- Hinged front of a sealed electrical case (IP55, IK08). Closing it also drives eight knife contacts and four locking plungers.
- Datum: centre of the case's back; x along, y up, z forward; mm.
- Turns on two 4 mm pins, axis x 216, z 107, in base knuckles 14.4 wide at y ±73. It must fold back past 180°.
- Meets a gasket at z 69.5. Its outer edge runs at x -211 and 207, y ±99, and steps in at two corners to pass inside the cover screws. Towards the hinge the rim climbs round cheeks of radius 60, centred on x 148, z 62.
- Shoulder screws, 5 mm, at x -206, y ±91; heads seat at z 121.5. An E-clip on each, at z 68.7 to 69.3, keeps it in the cover; the screw must back out 10 mm.
- Carries a fuse plate on four 3.5 mm screws at x -111 and -9, y ±61, seat z 115.
- Plunger heads stand at z 98 when shut, at x 107 and -161, y ±82.5.
- Worst load: 100 N at the free edge with one plunger at x 107 blocked, 400 N there.
- Yearly need: 10,000.

A blocked plunger pushes back with 400 N close to the hinge, just where the cheeks cut the cover's side walls away. Stiffness there decides the inside.

Four long ribs run to the hinge end: two at y ±82.5 in line with the plungers, and two deeper ones at y ±73. Cross ribs tie them to the side walls and two diagonals resist twist. The ribs are 2 to 2.4 mm thick at the face, taper to 1.3 to 1.5 mm at their free edges and are up to about 42 mm deep, so the face may show sink. Small crossed ribs press the plunger heads.

The hinge edge curls round at 16 mm radius, so the cover can fold right back. It is hollow in the middle and slotted at the hinges to avoid thick sections. At the other end a lip 164 mm long gives the fingers a hold.

It is injection moulded in flame-retardant PC-ABS, with slides for the hinge bores and two vents.

The part in build123d (millimetres):

```python
"""Cover."""

from math import radians, tan
from build123d import *

WALL, RIB, PLAY, DRAFT = 3, 2.4, 0.3, 0.6
SLOPE = tan(radians(DRAFT))
FAR = 250
CUT, KEEP = Mode.SUBTRACT, Mode.INTERSECT
SIDES = (1, -1)
END, DEPTH = 222, 128
LEFT, RIGHT, HALF = -211, 207, 99  # outside of the wall at the gasket's seat
FRONT_R = 11
EDGE_R = 2
RIM_Z = 74
REBATE = 7.3
GASKET_GAP = 2.8
SEAT_Z = RIM_Z - REBATE
COVER_Z = SEAT_Z + GASKET_GAP
CHEEK_X, CHEEK_Z, CHEEK_R, CHEEK_BLEND = 148, 62, 60, 8
CHEEK_TOP = CHEEK_Z + CHEEK_R
BRIDGE_X, BRIDGE_Z, BRIDGE_T = (30, 197), 100, 2
BRACE_Z, BRACE_T, TIE_X, STAY_X, DIAGONAL_X = 83, 2.2, 85, 135, (95, 190)
POST_X, POST_Y, POST_STEP = -215, 84, 0.8
VENT_Y, VENT_Z, VENT_D = 86.5, 113, 3
SCREW_X, SCREW_Y, NOTCH = -206, 91, 4.6
SHOULDER_D = 5
SHOULDER_L = 55
INSERT_Z = 66.5
RETAINER_Z = 68.7
SCREW_FLOAT = 10
CLIP_T = 0.6
SCREW_Z = INSERT_Z + SHOULDER_L
SCREW_FLOOR, SCREW_GUIDE = SCREW_Z - 2.5, RETAINER_Z + CLIP_T + SCREW_FLOAT
LIP_HALF, LIP_R = 82, 5
DOT_ARCS, DOT_STEP, DOT_CENTRE, DOT_R, DOT_H = ((124, 15), (118, 12), (112, 7)), 4, 107, 2, 0.8
HINGE_X, HINGE_Y, HINGE_Z, HINGE_R, KNUCKLE_W = 216, 73, 107, 6, 14.4
CURL_HALF, CURL_R, CURL_Z, SLOT_W, SLOTS = 95.5, 16, 110, 3.4, (-18.3, -12.3, 12.3, 18.3)
CURL_X = END - CURL_R
PIN_D = 4
HINGE_PIN_L = 45
PIN_BORE = PIN_D + 0.2
BRACKET_X = -161
LATCH_X = 107
PLUNGER_Y = 82.5
PLUNGER_TOP = 98
FUSE_X = -60
BOSS_D = 8
PILOT = 2.8
PLATE_Z = 112
COVER_SCREWS = [(SCREW_X, s * SCREW_Y) for s in SIDES]
PLATE_SCREWS = [(FUSE_X + x, s * 61) for x in (-51, 51) for s in SIDES]
PLUNGERS = [(x, s * PLUNGER_Y) for x in (LATCH_X, BRACKET_X) for s in SIDES]


def shape(points, r=0):
    """A polygon with rounded corners."""
    turn = sum(a[0] * b[1] - a[1] * b[0] for a, b in zip(points, [*points[1:], points[0]]))
    with BuildSketch() as sketch:
        Polygon(*(points if turn > 0 else points[::-1]), align=None)
        if r:
            fillet(sketch.vertices(), r)
    return sketch.sketch


def rect(x0, x1, y0, y1, r=0):
    return shape([(x0, y0), (x1, y0), (x1, y1), (x0, y1)], r)


def centred(x, y, half_x, half_y, r=0):
    return rect(x - half_x, x + half_x, y - half_y, y + half_y, r)


def both(points):
    """The points, then their mirror images below the X axis."""
    return [*points, *[(x, -y) for x, y in reversed(points)]]


def grown(sketch, amount):
    with BuildSketch() as result:
        add(sketch)
        if amount:
            offset(amount=amount)
    return result.sketch


def drafted(sketch, z0, z1, mode=Mode.ADD, grow=0):
    """Extrudes the sketch from z0 to z1, narrowing by the draft."""
    return loft([grown(sketch, grow - abs(z - z0) * SLOPE).moved(Pos(Z=z)) for z in (z0, z1)], ruled=True, mode=mode)


def posts(points, d, z0, z1, mode=Mode.ADD):
    """Round bosses or cored holes from z0 to z1, narrowing by the draft."""
    radii = (d / 2, d / 2 - abs(z1 - z0) * SLOPE)
    with Locations([(x, y, (z0 + z1) / 2) for x, y in points]):
        Cone(*(radii if z1 > z0 else radii[::-1]), abs(z1 - z0), mode=mode)


def across(sketch, plane, half=FAR, mode=Mode.ADD):
    """Extrudes the sketch to both sides of the plane."""
    return extrude(plane * sketch, half, both=True, mode=mode)


def disc(x, y, d):
    with BuildSketch() as sketch, Locations((x, y)):
        Circle(d / 2)
    return sketch.sketch


def seal_line(grow, corner=1.5):
    """The sealed wall seen from the front: it passes inside the two cover screws."""
    x, y = SCREW_X + NOTCH - grow, SCREW_Y - NOTCH + grow
    return shape(both([(RIGHT + grow, HALF + grow), (x, HALF + grow), (x, y + corner), (x - corner, y), (LEFT - grow, y)]), EDGE_R)


def seam(drop):
    """Seen from above, all that lies more than drop behind the rim. The rim climbs round the cheeks."""
    with BuildSketch() as sketch:
        add(rect(-2 * FAR, 2 * FAR, -FAR, RIM_Z - drop))
        add(rect(CHEEK_X, 2 * FAR, 0, CHEEK_TOP - drop))
        add(disc(CHEEK_X, CHEEK_Z, 2 * (CHEEK_R - drop)))
        fillet(sketch.vertices().sort_by_distance((CHEEK_X - CHEEK_R, RIM_Z))[0], CHEEK_BLEND + drop)
    return sketch.sketch


def crowned(x0, x1, inset):
    """A length of the cover's section, with its rounded front edges."""
    with BuildPart() as part:
        drafted(rect(x0, x1, inset + PLAY - HALF, HALF - PLAY - inset), SEAT_Z, DEPTH - inset)
        fillet(part.edges().filter_by(Axis.X).group_by(Axis.Z)[-1], FRONT_R - inset / 2)
        ends = part.faces().sort_by(Axis.X)
        fillet([e for e in ends[0].edges() + ends[-1].edges() if e.center().Z > COVER_Z], EDGE_R)
    return part.part


def bar_profile():
    """The cover's curled edge seen from above; it is round about the pin, so the cover folds right back."""
    under = CHEEK_TOP - WALL
    with BuildSketch() as sketch:
        with BuildLine():
            curl = CenterArc((CURL_X, CURL_Z), CURL_R, 1, 89)
            nose = CenterArc((HINGE_X, HINGE_Z), HINGE_R, 181, 178)
            Polyline(curl @ 1, (CURL_X - 2, CURL_Z + CURL_R), (CURL_X - 2, under), (HINGE_X - HINGE_R - 0.2, under), nose @ 0)
            Line(nose @ 1, curl @ 0)
        make_face()
    return sketch.sketch


def bar_hollow():
    with BuildPart() as hollow:
        across(disc(CURL_X, CURL_Z, 2 * (CURL_R - WALL)), Plane.XZ)
        across(shape([(CURL_X, CURL_Z), (END - WALL, CURL_Z), (END - WALL + 0.2, CURL_Z - 12), (CURL_X, CURL_Z - 12)]), Plane.XZ)
        drafted(rect(CURL_X + 0.5, FAR, HINGE_PIN_L - CURL_HALF, CURL_HALF - HINGE_PIN_L), CURL_Z - 12, DEPTH, KEEP)
    return hollow.part


def hinge_bar():
    """Hollow in the middle, finned at the hinges."""
    with BuildPart() as bar:
        across(bar_profile(), Plane.XZ)
        drafted(rect(0, FAR, -CURL_HALF, CURL_HALF), HINGE_Z - HINGE_R - 1, DEPTH, KEEP)
        add(bar_hollow(), mode=CUT)
        for s in SIDES:
            drafted(centred(END, s * HINGE_Y, CURL_R + 1, KNUCKLE_W / 2 + 0.4), DEPTH, HINGE_Z - HINGE_R - 1, CUT)
            for y in SLOTS:
                drafted(centred(END, s * HINGE_Y + y, CURL_R - 2, SLOT_W / 2), DEPTH, HINGE_Z - WALL - 0.5, CUT)
        across(disc(HINGE_X, HINGE_Z, PIN_BORE), Plane.XZ, mode=CUT)
    return bar.part


def cover_room(inset):
    with BuildPart() as room:
        add(crowned(-FAR, FAR, inset))
        drafted(seal_line(-inset - PLAY, corner=3.5), SEAT_Z, DEPTH, KEEP)
    return room.part


def finger_hollow():
    return rect(-FAR, LEFT + PLAY, -POST_Y - PLAY, POST_Y + PLAY, 1)


def vent(s):
    with BuildPart() as hole:
        extrude(Plane.YZ.offset(SCREW_X - WALL) * disc(s * VENT_Y, VENT_Z, VENT_D), -FAR)
    return hole.part


def screw_bores(mode):
    posts(COVER_SCREWS, SHOULDER_D + PLAY + 2 * SLOPE * (DEPTH - SCREW_GUIDE), DEPTH, SCREW_GUIDE, mode)


def cover_ribs():
    """Long ribs bridge the cheeks to the hinge end, cross ribs tie them to the side walls, diagonals stop twist"""
    (start, end), root = BRIDGE_X, DEPTH - 2
    with BuildPart() as ribs:
        for s in SIDES:
            for y, t, z in ((PLUNGER_Y, BRIDGE_T, BRIDGE_Z), (HINGE_Y, RIB, BRACE_Z)):
                drafted(rect(start, RIGHT, s * y - t / 2, s * y + t / 2), root, z)
            drafted(centred(STAY_X, s * HINGE_Y, BRACE_T / 2, PLUNGER_Y - HINGE_Y), root, BRACE_Z)  # keeps the deep rib from buckling
            a, b = Vector(DIAGONAL_X[0], s * HINGE_Y), Vector(DIAGONAL_X[1], -s * HINGE_Y)
            side = (b - a).normalized().rotate(Axis.Z, 90) * BRACE_T / 2
            drafted(shape([(p.X, p.Y) for p in (a - side, b - side, b + side, a + side)]), root, BRACE_Z)
        for x in (start, TIE_X):
            drafted(centred(x, 0, BRACE_T / 2, HALF), root, BRACE_Z)
        add(cover_room(WALL / 2), mode=KEEP)
        # Their ends swing clear of the base's rim
        across(shape([(end - 2, 0), (end, HINGE_Z + HINGE_R), (RIGHT, CHEEK_TOP - 1), (RIGHT, 0)]), Plane.XZ, mode=CUT)
    return ribs.part


with BuildPart() as cover:
    add(crowned(SCREW_X + NOTCH + PLAY, RIGHT - PLAY, 0))
    add(crowned(POST_X + PLAY, SCREW_X + 15, POST_STEP))
    # Finger lip, with the hollow behind it
    drafted(rect(-END, SCREW_X + 20, -LIP_HALF, LIP_HALF, LIP_R), DEPTH - WALL, DEPTH)
    drafted(finger_hollow(), SEAT_Z, DEPTH - WALL, CUT)
    add(cover_room(WALL), mode=CUT)
    across(seam(REBATE - GASKET_GAP), Plane.XZ, mode=CUT)
    add(hinge_bar())
    # Grip dots on three arcs at each end
    for x, way in ((-END - DOT_CENTRE, 0), (CURL_X + DOT_CENTRE, 180)):
        for radius, count in DOT_ARCS:
            with Locations((x, 0, DEPTH + DOT_H - DOT_R)), PolarLocations(radius, count, way - DOT_STEP * (count - 1) / 2, DOT_STEP * count):
                Sphere(DOT_R, arc_size1=0, arc_size2=80, align=None)
    # Screw seats over vented pockets, outside the gasket; two ribs in each guide the screw and stop its E-clip
    posts(COVER_SCREWS, 8.8, DEPTH, SCREW_Z, CUT)
    for s in SIDES:
        drafted(centred(SCREW_X - 1, s * (SCREW_Y - 0.3), 5.8, 4.6, 1.5), COVER_Z, SCREW_FLOOR, CUT)
        add(vent(s), mode=CUT)
        drafted(centred(SCREW_X, s * (SCREW_Y - 0.3), 1.9, 5.3), SCREW_FLOOR + 1, SCREW_GUIDE)
    screw_bores(CUT)
    # Bosses for the fuse plate, and crossed ribs that press the plungers
    posts(PLATE_SCREWS, BOSS_D, DEPTH - 1, PLATE_Z + WALL)
    posts(PLATE_SCREWS, PILOT, PLATE_Z + WALL, DEPTH - 2.2, CUT)
    for x, y in PLUNGERS:
        drafted(centred(x, y, 7, WALL / 2), DEPTH - 2, PLUNGER_TOP)
        drafted(centred(x, y, RIB / 2, 5), DEPTH - 2, PLUNGER_TOP)
    add(cover_ribs())

result = cover.part
```
